A mop robot's drive swivels endlessly under its shell, and the motor's positive current has to cross on the swivel axis. This pin takes it through a hollow post 20 mm long. Insulating bushes at both ends of the post grip it over 4 mm each, in 2.48 mm bores, and their 6.8 mm flanges add 0.8 mm to each end.

On top, a sprung contact 3.2 mm wide rests centrally with about 1 N and turns against the pin; its running face must lie 1.6 mm above the post's end. Underneath, a motor lead is soldered on, and a turning worm starts 8.7 mm below the post. The current is 0.85 A in normal running and 2.7 A for up to two seconds. The place is damp, and 100,000 are needed yearly.

A headed pin suits this exactly: a flat head for the contact, a shank for the bushes and a tail for the solder. Cold heading makes it from brass wire in one stroke sequence with hardly any waste, and two knurls are rolled on where the bushes grip. Brass C260 forms well and solders easily. Silver plating keeps the running face conductive in damp air.

The head is 0.8 mm thick, which on the 0.8 mm flange puts its face at the required 1.6 mm. It is 6 mm across with its edge rounded by 0.3 mm, so 5.4 mm stay flat under the 3.2 mm contact. It also stays inside the flange, clear of the post.

The shank is 2.5 mm thick. At 2.7 A that is 2.7/4.9 = 0.55 A/mm², so it stays cool. At 23 mm long it passes the lower flange by 1.4 mm, enough to solder to, and stays 6.5 mm above the worm.

CAD program (build123d, mm):

```python
"""Pole pin, head up; z = 0 is the head's underside, 0.8 mm above the post's upper end."""

from build123d import *

POLE_D, POLE_HEAD, POLE_L = 2.5, (6, 0.8), 23


def anticlockwise(points):
    area = sum(a[0] * b[1] - b[0] * a[1] for a, b in zip(points, [*points[1:], points[0]]))
    return list(points) if area > 0 else list(points)[::-1]


def outline(points, plane=Plane.XY):
    """A closed sketch through the points; a third number rounds that corner."""
    with BuildSketch(plane) as sketch:
        Polygon(*[p[:2] for p in anticlockwise(points)], align=None)
        for x, y, radius in (p for p in points if len(p) == 3):
            fillet(sketch.vertices().sort_by_distance((x, y, 0))[0], radius)
    return sketch.sketch


def turned(section, mode=Mode.ADD, start=0, arc=360):
    """Revolves a section of (radius, height) points about z."""
    return revolve(outline(section, Plane.XZ.rotated((0, 0, start))), Axis.Z, arc, mode=mode)


(head_d, head_h), r = POLE_HEAD, POLE_D / 2
with BuildPart() as pin:  # knurled where it sits in the bushes
    turned([(0, -POLE_L), (r - 0.3, -POLE_L), (r, 0.3 - POLE_L), (r, 0), (head_d / 2, 0), (head_d / 2, head_h, 0.3), (0, head_h)])

result = pin.part
```
